- A flat deck at a quadcopter's nose; a camera gimbal hangs from it on rubber dampers.
- Datum: centre line, on the line through the rear dampers; y forward.
- Four dampers at x = ±32.5, y = 0 and 57. Each snaps in by a 9 mm neck with a 1.5 mm groove.
- Two rails, 6 mm wide, lie on top at x = ±22 and end at y = 13. Their M2.5 screws are at y = −3 and 8.
- A telemetry radio and a video unit, 30 g together, are strapped on top. The strap is 12 mm wide and 1 mm thick; it passes down at x = ±16, centred on y = 5.
- Load: gimbal 0.45 kg, three times its weight on landing, about half on the front dampers.
- 200 a year, used dry, near radio antennas.

The dampers' groove fixes the thickness at 1.5 mm. I rout the deck from phenolic laminate, which does not screen the radio on top of it.

The deck hangs under the rails, so the front cantilevers from the foremost screws. On landing the front pair carries half of 13.2 N, 49 mm ahead: 6.6 × 49 = 323 N mm. Slots and screw holes leave about 50 mm of width there, which gives 323/18.8 = 17 MPa. Laminate takes several times that.

Each damper sits in a rounded ear with 4 mm of material round its hole. Between the ears the sides draw in to a 56 mm waist, since nothing there needs the width.

The strap slots are 16 × 3 mm, with at least 1.5 mm to spare at each end of the strap, and stay 1 mm clear of the rails. Two further slots lie between the damper pairs, and three 3.4 mm holes lie near the front edge.

The model, in CadQuery:

```python
"""Nose deck, in the aircraft's coordinates: y runs aft and the rear dampers lie at y = -111, so the brief's y is -111 - y here. z = 0 is the underside."""

import cadquery as cq

PLATE = 1.5
CLEAR = {2: 2.4, 2.5: 2.9, 3: 3.4}
RAIL_X = 22
RAIL_BOLTS = (-119, -108)
DAMPER_X = 32.5
DAMPER_Y = (-168, -111)
DAMPER_NECK = 9
EAR_R = 8.5
MODULE_STRAP_Y = -116
MODULE_STRAP_X = 16


def both_sides(points):
    return [(side * x, y) for side in (-1, 1) for x, y in points]


DAMPERS = both_sides([(DAMPER_X, y) for y in DAMPER_Y])
DECK_BOLTS = both_sides([(RAIL_X, y) for y in RAIL_BOLTS])


def outline(half):
    """A plate's edge from its right half."""
    return [*half, *[(-x, y) for x, y in reversed(half)]]


def damper_plate():
    (fore, aft), edge, waist = DAMPER_Y, DAMPER_X + EAR_R, 28
    ears = [[(edge, y - EAR_R), (edge, y + EAR_R)] for y in DAMPER_Y]
    return (
        cq.Workplane("XY")
        .polyline(outline([*ears[0], (waist, fore + EAR_R), (waist, aft - EAR_R), *ears[1]]))
        .close()
        .extrude(PLATE)
        .edges("|Z and (not (>X or <X))")
        .fillet(4)
        .edges("|Z and (>X or <X)")
        .fillet(EAR_R - 0.5)
        .pushPoints(DAMPERS)
        .circle(DAMPER_NECK / 2)
        .cutBlind(PLATE)
    )


deck = (
    damper_plate()
    .pushPoints(both_sides([(MODULE_STRAP_X + 0.5, MODULE_STRAP_Y)]))
    .slot2D(16, 3, 90)
    .cutBlind(PLATE)
    .pushPoints(both_sides([(21.5, -145)]))
    .slot2D(14, 4, 90)
    .cutBlind(PLATE)
    .pushPoints([(-12, -165), (0, -165), (12, -165)])
    .circle(CLEAR[3] / 2)
    .cutBlind(PLATE)
    .pushPoints(DECK_BOLTS)
    .circle(CLEAR[2.5] / 2)
    .cutBlind(PLATE)
)

result = deck
```
